Half of a fairing is needed for a rotor pod that tilts 90° with its motor, while the fork and arm that hold it stand still: seen from the pod, they leave forward in hover and upward in cruise. From the tilt axis y, with x forward, z up in hover and this half on the +y side, the motor's cradle offers M2.5 threads at y 24, x ±12, z −9, a Ø18 flange stands out to y 26 and a screw head to y 28.2. The fork is 20 wide each side of the centre and in hover reaches 45.5 forward, 13.9 aft and, with its hood, 13.5 up; its arm block is 13 each side, reaching 61 forward and 28 down; the motor's Ø46 bell spins from z −23.5 downward, and the mating half meets at y 0. It flies in rain, and 150 are needed a year.

The tilt decides this shape: the shell needs an opening that runs from its front over its top, or it would strike the arm on the way to cruise. I cut it in two widths, to y 21 for the fork and y 14 for the arm block, which leaves 1 mm beside each and keeps as much skin as possible.

The pod is 32 mm wide on this side at the axis, so the inside clears the screw head. It tapers to both ends, from x −39 to 62. The wall is 1.6 mm, since thrust goes through the cradle; only the low lip left across the front end is thinner, at 0.8 mm.

Two Ø7 pads land on the cradle and take sunk screw heads. A Ø18.6 relief clears the flange, and a Ø48.5 opening leaves 1.25 mm round the bell. Rain can enter by the large slot. It runs out round the motor in hover, and in cruise by the slot's front end, which then points down.

Sintered PA12 makes this cut-open double curve without a mould.

The model, in CadQuery:

```python
"""Rear right inner shell."""

import math
import cadquery as cq

WALL = 1.6  # sintered shells
GLUE_GAP = 0.3
MOTOR_D = 46
REAR_POD_ROWS = [(-39, 4, -16, -8, 2), (-37, 11, -22, -2, 2), (-31, 20, -32, 7, 2.2), (-18, 29, -39, 17, 2.5), (0, 32, -41, 21, 2.6),
                 (22, 30, -41, 17, 2.6), (44, 24.5, -40, 9, 2.5), (56, 20, -37, 4, 2.4), (62, 16.5, -33, 1, 2.2)]
REAR_POD_SCREWS = [(-12, -9), (12, -9)]
FORK_HALF = 20
FORK_NECK = 13
TRUNNION_FLANGE = 18
CHEEK_IN = 21
CHEEK_T = 3
CRADLE_FLOOR = (-17, -14)
CLEAR = {2: 2.4, 2.2: 2.5, 2.5: 2.9, 2.9: 3.3, 3: 3.4, 4: 4.5}


def eased(rows, at):
    """The row at a station, on curves that pass through the given rows and never overshoot them."""
    k = min(max(sum(r[0] <= at for r in rows) - 1, 0), len(rows) - 2)
    rates = [[(v - u) / (b[0] - a[0]) for u, v in zip(a, b)] for a, b in zip(rows, rows[1:])]
    slopes = [rates[0], *([2 * p * q / (p + q) if p * q > 0 else 0 for p, q in zip(a, b)] for a, b in zip(rates, rates[1:])), rates[-1]]
    h = rows[k + 1][0] - rows[k][0]
    t = (at - rows[k][0]) / h
    return [(1 + 2 * t) * (1 - t) ** 2 * a + t * (1 - t) ** 2 * h * p + t * t * (3 - 2 * t) * b + t * t * (t - 1) * h * q
            for a, b, p, q in zip(rows[k], rows[k + 1], slopes[k], slopes[k + 1])]


def pod_skin(rows, wall=0.0):
    """A pod along x through rows (x, half width, bottom, top, fullness); with wall, the room inside it."""
    steps = [0]
    for a, b in zip(rows, rows[1:]):
        steps.append(steps[-1] + math.dist(a[:2], b[:2]))
    table, wires = [(s, *row) for s, row in zip(steps, rows)], []
    for k in range(19):
        run = steps[-1] * k / 18
        before, (_, x, half, low, high, full), after = (eased(table, run + d) for d in (-1, 0, 1))
        lean = math.atan2(after[2] - before[2], after[1] - before[1])
        x, half, rise = x + wall * math.sin(lean), half - wall * math.cos(lean), (high - low) / 2 - wall * math.cos(lean)
        turns = [(math.cos(t), math.sin(t)) for t in (math.tau * (i + 0.5) / 16 for i in range(16))]
        reach = [(abs(c) ** full + abs(s) ** full) ** (-1 / full) for c, s in turns]
        points = [cq.Vector(x, half * c * r, (low + high) / 2 + rise * s * r) for (c, s), r in zip(turns, reach)]
        wires.append(cq.Wire.assembleEdges([cq.Edge.makeSpline(points, periodic=True, parameters=list(range(17)))]))
    return cq.Workplane(obj=cq.Solid.makeLoft(wires))


def side_plane(y):
    """Sketch plane at y with x forward and its second axis up; it looks toward -y."""
    return cq.Workplane("XZ", origin=(0, y, 0))


TRUNNION = (7.2, 2)  # length of the journal, thickness of the flange

# The half of the pod on its +y side, screwed to the cradle
lands = CHEEK_IN + CHEEK_T
half = (
    pod_skin(REAR_POD_ROWS)
    .cut(pod_skin(REAR_POD_ROWS, WALL))
    .intersect(side_plane(0.1).rect(200, 200).extrude(-50))
)

# Screw posts with clearance holes and head recesses
posts = side_plane(lands).pushPoints(REAR_POD_SCREWS).circle(7 / 2).extrude(-30)
half = (
    half.union(posts.intersect(pod_skin(REAR_POD_ROWS, WALL / 2)))
    .cut(side_plane(lands).pushPoints(REAR_POD_SCREWS).circle(CLEAR[2.5] / 2).extrude(-30))
    .cut(side_plane(lands + 3).pushPoints(REAR_POD_SCREWS).circle(5.2 / 2).extrude(-30))
)

# Motor opening
half = half.cut(
    cq.Workplane("XY", origin=(0, 0, CRADLE_FLOOR[0] - 6)).circle((MOTOR_D + 2.5) / 2).extrude(-40)
)

# Room for the fork, its neck and the trunnion
half = (
    half.cut(
        side_plane(FORK_HALF + 1)
        .polyline([(-14.5, -2), (-14.5, 30), (30, 30), (48, 4), (48, -14), (30, -14)])
        .close()
        .extrude(30)
    )
    .cut(
        side_plane(FORK_NECK + 1)
        .polyline([(25, 30), (70, 30), (70, -26), (25, -31)])
        .close()
        .extrude(30)
    )
    .cut(
        side_plane(0)
        .circle((TRUNNION_FLANGE + 2 * GLUE_GAP) / 2)
        .extrude(-(lands + TRUNNION[1] + GLUE_GAP))
    )
)

result = half
```
